A swinging arm carries the touchscreen of a therapy chair. This part joins its first two upright pivots, 330 mm apart in plan. Each pivot offers a vertical flat, 24.5 mm from its axis and facing the other, for welding; this part meets the first flat at its centre, and the second 102 mm higher, 15 mm below that flat's centre. Some 10 kg hang beyond this part, centred up to 0.7 m from the first pivot, and someone may lean on the screen with 100 N at 0.85 m. A 5 mm cable should run hidden between the pivots, entering and leaving through grommets for 16 mm holes in a 2 mm wall. Production is 60 a year.

A tube carries the bending and hides the cable at once. I choose 50 × 25 × 2 mm S235, sawn and welded between the pivots, with its 50 mm side upright.

The flats are 330 − 49 = 281 mm apart, and the rise of 102 mm makes a slope of 20°. The tube is therefore 299 mm long on its centre line, with both ends mitred by 20°, parallel to each other, so that they meet the vertical flats squarely.

At the first pivot the load is 10 × 9.81 × 0.7 + 100 × 0.85 = 154 N m. The section's modulus is 3,350 mm³, which gives 46 MPa.

Two 16 mm cable holes go through one side wall, 60 mm from each end. They lie at half height, where bending stress is lowest, and clear of the welds.

The part in FreeCAD (millimetres):

```python
"""First link. The origin is the centre of its end at the first pivot; z runs along the tube to the second, and x points to its upper side."""

import math
import FreeCAD as App
import Part
from FreeCAD import Vector

LINK_PORT_D = 16
FLAT = 24.5
LINK = (50, 25, 2)
LINK_1 = (330, 155, 20)


def rounded_bar(w, h, radius, z, length):
    """A bar along z from that height, with its long edges rounded."""
    bar = Part.makeBox(w, h, length, Vector(-w / 2, -h / 2, z))
    return bar.makeFillet(radius, [e for e in bar.Edges if e.BoundBox.ZLength > length / 2])


def mitred_tube(size, length, start, end):
    """A tube along z whose ends slope by those angles across its width."""
    w, h, wall = size
    a, b = (w * math.tan(math.radians(angle)) for angle in (start, end))
    outer = rounded_bar(w, h, 2 * wall, -w, length + 2 * w)
    inner = rounded_bar(w - 2 * wall, h - 2 * wall, wall, -w - 1, length + 2 * w + 2)
    profile = Part.makePolygon([
        Vector(-w, -h, -a),
        Vector(w, -h, a),
        Vector(w, -h, length + b),
        Vector(-w, -h, length - b),
        Vector(-w, -h, -a),
    ])
    mitre = Part.Face(profile).extrude(Vector(0, 2 * h, 0))
    return outer.cut(inner).common(mitre)


LINK_1_L = (LINK_1[0] - 2 * FLAT) / math.cos(math.radians(LINK_1[2]))
LINK_PORT = 60  # cable way
length = LINK_1_L
slope = LINK_1[2]

tube = mitred_tube(LINK, length, slope, slope)
for z in (LINK_PORT, length - LINK_PORT):
    # from the hollow out through the +y wall only
    tube = tube.cut(Part.makeCylinder(LINK_PORT_D / 2, LINK[1], Vector(0, 0, z), Vector(0, 1, 0)))

result = tube
Part.show(result)
```
